The robot's battery slides in from the back, blind, onto a socket. Design the guide that leads it there and holds the socket.

Take the pack's middle as centre, and measure depth forward from the rear face of the chest's rear plate. The pack is 86 mm wide and 158 mm high with 5 mm corners, weighs about 2.5 kg, and ends 40 mm deep. The plate is 10 mm thick, with an opening of 92 × 164 mm. It has M3 threads at 52 mm to each side, 25 mm below and 69 mm above the centre. Behind it, the robot's back covers leave the pack an opening 88 mm wide.

The socket sits 63 mm below the centre. Its body is 22 × 11 mm; its flange, 26 × 15 mm, is glued on from the front. Computers begin 52 mm deep.

Once home, the pack is held by its own lid, so you carry its weight and the push on the plug. We need 100 a year.

Plug and socket meet out of sight, so the guide must place the pack within a few tenths. A sleeve round the pack does this, with 0.4 mm of play all round.

The sleeve's wall is 2.2 mm, which just fits between pack and plate: 0.4 mm remains to the opening's edge. Its floor, 2.4 mm thick, stops the pack at 40 mm and ends 42.4 mm deep, well short of the computers. The socket's body fits a cut-out of 22.3 × 11.3 mm in the floor. Its flange is glued to the floor's front. The glue takes the push as the plug goes in, and the flange bears on the floor as it is pulled out. Above it the floor has a window of 56 × 106 mm.

Four ears, 2.6 mm thick, lie on the plate's rear face and take the M3 screws from behind, so the tray comes out backward, as the pack does. The back covers must come off first: the tray is 114 mm wide over its ears, and their opening only 88 mm.

As one thin-walled box with ears, it is printed in PA12.

The model, in OpenSCAD:

```openscad
// Battery tray. The sleeve that guides the pack onto its socket.
//
// Drawn in the robot's frame: x to the side, y backward, z up. The pack's middle is at x = 0, z = 1215, and the rear plate's rear face at y = 48.

$fn = 96;

clear_3 = 3.4;
chest_outer = 48;
pack_half = 43;
pack_z = [1136, 1294];
pack_y = 8;
plug_size = [22, 11];
tray_screws = [for (x = [-52, 52], z = [1190, 1284]) [x, z]];
far = 400;

plug_at = [0, pack_z[0] + 16];

// An outline drawn from the front (x, z), extruded from start to end along y.
module prism(start = -far, end = far) {
    translate([0, end, 0])
        rotate([90, 0, 0])
            linear_extrude(end - start)
                children();
}

// A round-ended slot between two centres.
module slot(a, b, width) {
    hull()
        for (p = [a, b])
            translate(p) circle(d = width);
}

module rounded(u0, u1, v0, v1, r) {
    offset(r)
        translate([u0 + r, v0 + r])
            square([u1 - u0 - 2 * r, v1 - v0 - 2 * r]);
}

module pack_outline(grow) {
    rounded(-pack_half - grow, pack_half + grow,
            pack_z[0] - grow, pack_z[1] + grow, 5 + max(grow, -2));
}

module plug(grow = 0) {
    translate(plug_at)
        square([plug_size[0] + 2 * grow, plug_size[1] + 2 * grow], center = true);
}

module tray() {
    difference() {
        union() {
            prism(pack_y - 2.4, chest_outer + 2.6) pack_outline(2.6);
            for (p = tray_screws)
                prism(chest_outer, chest_outer + 2.6)
                    slot(p, [p[0] * 0.8, p[1]], 10);
        }
        prism(pack_y, far) pack_outline(0.4);
        prism() rounded(-28, 28, pack_z[0] + 36, pack_z[1] - 16, 8);
        prism() plug(0.15);
        for (p = tray_screws)
            prism(0, far) translate(p) circle(d = clear_3);
    }
}

tray();
```
